We need the spine of a vacuum gripper for panels 2,400 mm long and 20 kg. From its middle, five cross arms of about 2 kg lie on its front at 415 mm pitch, each held by two M8 screws at (16, 22) and (-16, -22) mm from the arm's centre. On the back an adapter holds it with eight M8 screws at x = ±116 and ±141, y = ±22. Two vacuum ejectors hang on the back at x = ±620 on M6 screws 60 mm apart, and two hose clamps sit on one side at x = ±310, on M6 screws 26 mm apart. It swings fast at the end of a robot arm, so it should be light and must not whip. 200 a year.

A closed square tube is stiff both ways and in twist, and gives flat faces on every side for the arms, adapter, ejectors and clamps. This one is 6061-T6, 80 x 80 mm with 8 mm walls, sawn to 1,760 mm so that it just passes the outer arms. It weighs 11 kg.

Nuts can't be reached inside, so all threads are cut straight through the wall; 8 mm gives an M8 screw six turns. Strength is no issue. Panel, arms and the tube's own weight put about 80 Nm on it at the adapter, which is 80,000 × 40/2.0 million = 1.6 MPa. The section is there for stiffness and thread depth. Saw, drill and tap are the only steps.

CAD program (CadQuery, mm):

```python
"""Gripper bar."""

import math
import cadquery as cq


def grid(xs, ys):
    return [(x, y) for x in xs for y in ys]


def both(v):
    return -v, v


def spaced(count, pitch, middle=0):
    return [middle + pitch * (k - (count - 1) / 2) for k in range(count)]


def clamp_sizes(bundle):
    """A block clamp's axis over its foot, and its screws from the axis."""
    return math.ceil(bundle / 2) + 7, math.ceil(bundle / 2) + 8 if bundle > 18 else 13


BRANCH_HOSE = 10
BAR_LENGTH, BAR_SIZE, BAR_WALL, BAR_CORNER = 1760, 80, 8, 9
ARM_XS = spaced(5, 415)
ADAPTER_SCREWS = grid((-141, -116, 116, 141), both(22))
ARM_SCREWS = [(16, 22), (-16, -22)]
EJECTOR_XS = both(620)
BRANCH_CLAMPS = grid(both(310), [BAR_SIZE / 2])

bore_size = BAR_SIZE - 2 * BAR_WALL
bore = (
    cq.Workplane("XY", origin=(0, 0, BAR_WALL))
    .box(BAR_LENGTH, bore_size, bore_size, centered=(True, True, False))
    .edges("|X")
    .fillet(BAR_CORNER - BAR_WALL)
)
part = (
    cq.Workplane("XY")
    .box(BAR_LENGTH, BAR_SIZE, BAR_SIZE, centered=(True, True, False))
    .edges("|X")
    .fillet(BAR_CORNER)
    .cut(bore)
)

bottom = cq.Workplane("XY")
top = cq.Workplane("XY", origin=(0, 0, BAR_SIZE))
side = cq.Workplane("XZ", origin=(0, BAR_SIZE / 2, 0))

# M8 for the adapter, M8 for the arms, M6 for the ejectors, M6 for the branch clamps
part = (
    part.copyWorkplane(bottom)
    .pushPoints(ADAPTER_SCREWS)
    .circle(8 / 2)
    .cutBlind(BAR_WALL)
    .copyWorkplane(top)
    .pushPoints([(x + px, py) for x in ARM_XS for px, py in ARM_SCREWS])
    .circle(8 / 2)
    .cutBlind(-BAR_WALL)
    .copyWorkplane(bottom)
    .pushPoints([(x + s, 0) for x in EJECTOR_XS for s in both(30)])
    .circle(6 / 2)
    .cutBlind(BAR_WALL)
    .copyWorkplane(side)
    .pushPoints([(x, z + s) for x, z in BRANCH_CLAMPS for s in both(clamp_sizes(BRANCH_HOSE)[1])])
    .circle(6 / 2)
    .cutBlind(BAR_WALL)
)

result = part
```
